- Four of these hang a drone's scanner and keep rotor vibration out of it.
- Each joins two plates, through a 7 mm hole in each. They are 5 mm thick measured upright, and so 4.7 mm along the damper's axis, to which they lie square at the holes. Datum: the middle of the lower plate, on the damper's axis; the upper plate's middle is at 26 mm. The axis leans 20° from upright.
- Hanging mass: about 1 kg on the four, and 3 g in a hard landing. They share it unevenly, so one may take 10 N of pull.
- A safety wire, 1 mm thick, runs parallel to the axis, 9.5 mm from it.
- Fitted and replaced by hand, without tools or glue.
- -10 to 40 °C, sun and rain. 20,000 a year.

Silicone keeps nearly the same softness from -10 to 40 °C, so the scanner is isolated alike in winter and summer. The damper is pressed in a mould that parts along its axis, with a core pin.

Between the plates sits a 14 mm ball on 7 mm necks. It leaves 2 mm to the safety wire. A 4 mm bore runs up from the lower end through most of the ball and makes it softer. The lower neck keeps about 26 mm², so 10 N pulls it at 0.4 MPa.

Each end has a groove 4.4 mm long, 0.3 mm less than the plate is thick there (5 × cos 20° = 4.7 mm). A 4.7 mm groove would have no squeeze, and a slightly thin plate would rattle in it. The heads are 11 mm across and must pass a 7 mm hole. The lower one is hollow and folds when pushed. The upper one is solid, so it has a tail, reaching to 50 mm, by which fingers draw it through. The head meets the hole's edge at 30.8 mm, the plate takes up the next 4.7 mm, and 14.5 mm is left to hold; a tail to 37 mm would leave only 1.5 mm. The tail is 5 mm thick, thinning to 4 mm, and slips through the hole. If the head takes 20 N to draw through, the thin end carries 1.6 MPa; at 2.4 mm thick it would carry 4.4 MPa, and might tear. The drone's hull, 57 mm up the axis, leaves room for it.

CAD program (CadQuery, mm):

```python
"""Damper."""

import cadquery as cq

SPIDER = 5
EYE_HOLE = 7
DAMPER_LENGTH = 26

neck, grip, middle = EYE_HOLE / 2, SPIDER / 2 - 0.3, DAMPER_LENGTH / 2  # the grooves squeeze the leaning plates by 0.3
head, tail = grip + 2.8, DAMPER_LENGTH + 24  # fingers draw the upper head through by the tail
half = [
    (neck - 0.3, -head),
    (neck + 2, -grip - 1.2),
    (neck + 2, -grip),
    (neck, -grip),
    (neck, grip),
    (6, grip),
    (6, grip + 1.5),
    (3.5, grip + 3),
]
profile = [
    (0, -head),
    *half,
    *((r, DAMPER_LENGTH - z) for r, z in reversed(half)),
    (2.5, DAMPER_LENGTH + head + 1.5),
    (2, tail),
    (0, tail),
]

damper = (
    cq.Workplane("XZ")
    .polyline(profile)
    .close()
    .revolve(360, (0, 0, 0), (0, 1, 0))
    .union(cq.Workplane("XY", origin=(0, 0, middle)).sphere(7))
)
bore = cq.Workplane("XY", origin=(0, 0, -head)).circle(4 / 2).extrude(DAMPER_LENGTH - 2, taper=0.5)

result = damper.cut(bore)
```
